Steel bands run along both sides of a row of sixteen battery cells. This part keeps them off the cans.

- Covers one side of the row: 130 mm high and 376.5 mm long, counting a 1 mm insulating sheet at each end.
- Beyond each end stands a metal end plate, in contact with the bands. Its inner upright corner is cut away to an 8 mm radius.
- Room between cans and bands: 0.5 mm.
- Creepage from the end can to band or plate: at least 5 mm.
- The cells may stand at 701 V to the case.
- Must stay in place while the bands are slipped over the row from above.
- Flame-retardant to V-0. 120,000 a year.

With only 0.5 mm between can and band, the liner is a sheet of 0.5 mm polycarbonate, V-0 grade. It is self-adhesive, so it stays on the cells while the bands go on. A steel-rule die cuts it from the roll; nothing in the shape needs more than that.

The length is what matters. Cut flush with the row, the liner would leave only the end sheet's 1 mm between the last can and the band. I let it run on 7.5 mm at each end, into the plate's cut-away corner, which makes it 391.5 mm long. From the can's edge to the liner's end is then 7.5 + 1 = 8.5 mm, and about 0.5 mm stays free before the plate.

The height is the cells' own 130 mm. The corners have an 8 mm radius.

The model, in CadQuery:

```python
"""Side liner. Runs on past the end cells, into the end plates' reliefs."""

import cadquery as cq

CELLS = 16
CELL_T = 22
CELL_H = 130
FILM = 0.5
SPACER_FITTED = 1.5
END_T = 1
PITCH = CELL_T + SPACER_FITTED
ROW_L = CELLS * PITCH - SPACER_FITTED + 2 * END_T
PLATE_RELIEF = 8
size = (ROW_L + 2 * PLATE_RELIEF - 1, CELL_H)
radius = PLATE_RELIEF
thickness = FILM

result = (
    cq.Workplane("XY")
    .rect(*size)
    .extrude(thickness)
    .edges("|Z")
    .fillet(radius)
)
```
